This housing joins a hydraulic hammer's front head to its cylinder, lets the piston's lower stem through and keeps the oil in. Sixty a year.

Heights are from the front head's top face, on the piston's axis:

- Front head: 96 mm bore, free for 25 mm down.
- Cylinder: 126.97 mm outside, standing at 160. Its chamber there is 104 mm wide, at 180 bar, and an O-ring 6 mm up its outside must be covered.
- Piston: 69.9 mm stem, 77.94 mm land above it. Its lands guide it, with 0.03 all round in their 78 mm bore. The land normally stops at 175. Without a post under the tool it comes down to 145 at up to 10 m/s and must be caught by oil.
- Seals, bought: buffer ring, packing and wiper, each 70 x 80 x 6 mm. Pressure peaks must not reach them.
- Four tie rods, 20 mm, stand on a 120 mm square.

The stem strikes 650 times a minute.

The stem can rub directly on this piece, so I turn it from 16MnCr5, carburise the bore and grind it with the pilot and the cylinder's socket in line. The core stays tough under the blows.

The outside is 146, which clears the tie rods by 1.8. A 95.97 pilot, 20 long, centres it in the front head. On top, a 127 socket 12 deep takes the cylinder and covers its O-ring.

Below the socket lies a dashpot, 78.1 wide and 18 deep. The land enters it with 0.08 all round, and the trapped oil brakes it. At 145 it is still 3 off the floor.

The 70 bore comes next, with 0.05 all round the stem. The lands run closer and guide the piston, so the stem touches here only when it tilts. Then a relief groove, 5 wide, catches what the dashpot squeezes along the stem. A 5 mm way leads it back up to the cylinder's chamber, so the seals see supply pressure and not the peak. Buffer ring, packing and wiper follow downwards in 6.5 grooves. Below them the bore opens to 74.

One thing must change. The lands span 190, so with the land at 175 a tilted stem leans 0.03 + 104 x 0.06 / 190 = 0.06 at the foot of the 70 bore, below the wiper. It has only 0.05 there, so it rubs there first, dry, and gets scored. From the relief groove down, the 70 bore must be opened to 70.2, which leaves 0.15 all round. The stem then touches only above the groove, in oil.

CAD program (build123d, mm):

```python
"""Seal housing. From its shoulder on the front head. The stem's plain bore lies on the oil side; a groove under it leads the dashpot's peaks back to the supply."""

from build123d import *

FRONT_HEAD_Z = 3200
FRONT_HEAD_L = 250
BARREL_D = 127
BARREL_Z = 3610
SPIGOT = 12
SPIGOT_FIT = 0.03
LOWER_STEM = 70
DASHPOT_D = 78.1
DASHPOT_H = 18
HOUSING_PILOT = 96


def rod(d, start, way, length, mode=Mode.ADD):
    with Locations(Plane(start, z_dir=way)):
        Cylinder(d / 2, length, align=(Align.CENTER, Align.CENTER, Align.MIN), mode=mode)


def drill(d, start, way, depth):
    rod(d, start, way, depth, Mode.SUBTRACT)


def turned(*profile, mode=Mode.ADD):
    """Revolves corners (diameter, z) about Z; a third number rounds that corner."""
    face = Face(Wire.make_polygon([(c[0] / 2, 0, c[1]) for c in profile]))
    for d, z, radius in (c for c in profile if len(c) > 2):
        face = face.fillet_2d(radius, [face.vertices().sort_by_distance((d / 2, 0, z))[0]])
    revolve(face, Axis.Z, mode=mode)


DOWN = (0, 0, -1)
HOUSING_L = BARREL_Z - FRONT_HEAD_Z - FRONT_HEAD_L
SEAL_W = 5
SEAL_GROOVE = 6.5
WIPER_Z, LOWER_SEAL_Z, BUFFER_SEAL_Z = 74, 85, 96
RELIEF_GROOVE, RELIEF_D, RELIEF_WAY_R, RELIEF_WAY_D = (108, 113), 90, 46.5, 5


def inner_groove(bore, floor, low, high):
    turned((bore, low), (floor, low), (floor, high), (bore, high), mode=Mode.SUBTRACT)


def seal_groove(stem, z):
    inner_groove(stem, stem + 2 * SEAL_W, z, z + SEAL_GROOVE)


pilot, top, floor, free = HOUSING_PILOT - SPIGOT_FIT, HOUSING_L + SPIGOT, HOUSING_L - DASHPOT_H, LOWER_STEM + 4
with BuildPart() as housing:
    turned((free + 2, -20), (pilot - 2, -20), (pilot, -19), (pilot, 0), (146, 0), (146, top), (BARREL_D + 2, top), (BARREL_D, top - 1), (BARREL_D, HOUSING_L),
           (DASHPOT_D + 1, HOUSING_L), (DASHPOT_D, HOUSING_L - 0.5), (DASHPOT_D, floor), (LOWER_STEM, floor), (LOWER_STEM, WIPER_Z - 3), (free, WIPER_Z - 5), (free, -19))
    for z in (WIPER_Z, LOWER_SEAL_Z, BUFFER_SEAL_Z):
        seal_groove(LOWER_STEM, z)
    inner_groove(LOWER_STEM, RELIEF_D, *RELIEF_GROOVE)
    drill(RELIEF_WAY_D, (0, -RELIEF_WAY_R, HOUSING_L), DOWN, HOUSING_L - RELIEF_GROOVE[0])

result = housing.part
```
